A mobile robot's 14.5 kg battery stands on two runners over an opening in the steel floor plate, and slides out rearward for exchange. Design the runner; one part must serve both sides.

Datum: the plate's upper face (z = 0) and the battery's centreline (x = 0, with y = 0 at mid-length).
- Battery underside at z = 35; its case is 170 wide and 380 long.
- The battery's foot is held by M4 screws at x = ±60, y = ±200, driven from above.
- The opening in the floor reaches x = ±55 and y = ±180.
- The chassis walls begin at x = ±118.
- Load: the battery's weight, shared by the two runners, also when it rests on an edge while sliding.
- Dry indoor use. 200 a year.

The runner has to bridge 35 mm of height beside an opening and offer a smooth track with two threads. An angle bent from 4 mm S235 sheet does both, and can be welded to the floor plate.

The upright stands at x = 72 to 76, on solid plate well outside the opening. The 24 mm top flange points inward, so the screw line at x = 60 falls on it. At 424 mm long it runs 12 mm past each screw.

Each runner carries 14.5 × 9.81 / 2 = 71 N. As the battery slides out, this may all land on the last 40 mm of the flange's free edge, 20 mm from the upright. That gives 71 × 20 / (40 × 4² / 6) = 13 MPa. Strength is no issue; the 4 mm is there for the M4 threads, which get nearly six turns without a nut.

The section is the same all along and the holes are symmetrical, so the part turned end for end fits the other side. Edges are brushed before bending, and the powder coat is masked at the threads.

CAD program (build123d, mm):

```python
"""Battery runner. Drawn about its two holes: x = 0 is the screw line, 60 from the battery's centreline, and z = 0 lies 33 under the floor plate's upper face."""

import math
from build123d import *

FLOOR_Z = 29
FLOOR_T = 4
FLOOR_TOP = FLOOR_Z + FLOOR_T
BATTERY = (170, 380, 160)
BATTERY_Z = 68
RUNNER_T = 4
Z = Vector(0, 0, 1)


def rounded(points, radii):
    """A face through points, each corner rounded by its radius."""
    spots, edges, ends = [Vector(p[0], p[1]) for p in points], [], []
    for k, (spot, r) in enumerate(zip(spots, radii)):
        a, b = (spots[k - 1] - spot).normalized(), (spots[(k + 1) % len(spots)] - spot).normalized()
        half = math.radians(a.get_angle(b)) / 2
        ends.append((spot + a * (r / math.tan(half)), spot + (a + b).normalized() * (r / math.sin(half) - r), spot + b * (r / math.tan(half))))
    for k, r in enumerate(radii):
        edges += [Edge.make_three_point_arc(*ends[k])] if r else []
        edges.append(Edge.make_line(ends[k][2], ends[(k + 1) % len(ends)][0]))
    return Face(Wire(edges))


def strip(points, t, r):
    """The section of a bent sheet: points follow one face, and the sheet lies on their left; r is the inner radius."""
    spots = [Vector(*p) for p in points]
    sides = [Z.cross((b - a).normalized()) for a, b in zip(spots, spots[1:])]
    pairs = list(zip([sides[0], *sides], [*sides, sides[-1]]))
    other = [p + (a + b) * (t / (1 + a.dot(b))) for p, (a, b) in zip(spots, pairs)]
    turns = [a.cross(b).Z for a, b in pairs]
    radii = lambda sense: [0 if abs(v) < 1e-6 else r + t * (v * sense > 0) for v in turns]
    return rounded([tuple(p) for p in spots + other[::-1]], radii(1) + radii(-1)[::-1])


with BuildPart() as part:
    extrude(Plane.XZ * strip([(16, FLOOR_TOP), (16, BATTERY_Z), (-8, BATTERY_Z)], RUNNER_T, RUNNER_T), BATTERY[1] / 2 + 22, both=True)
    with GridLocations(1, BATTERY[1] + 20, 1, 2):
        Hole(4 / 2)

result = part.part
```
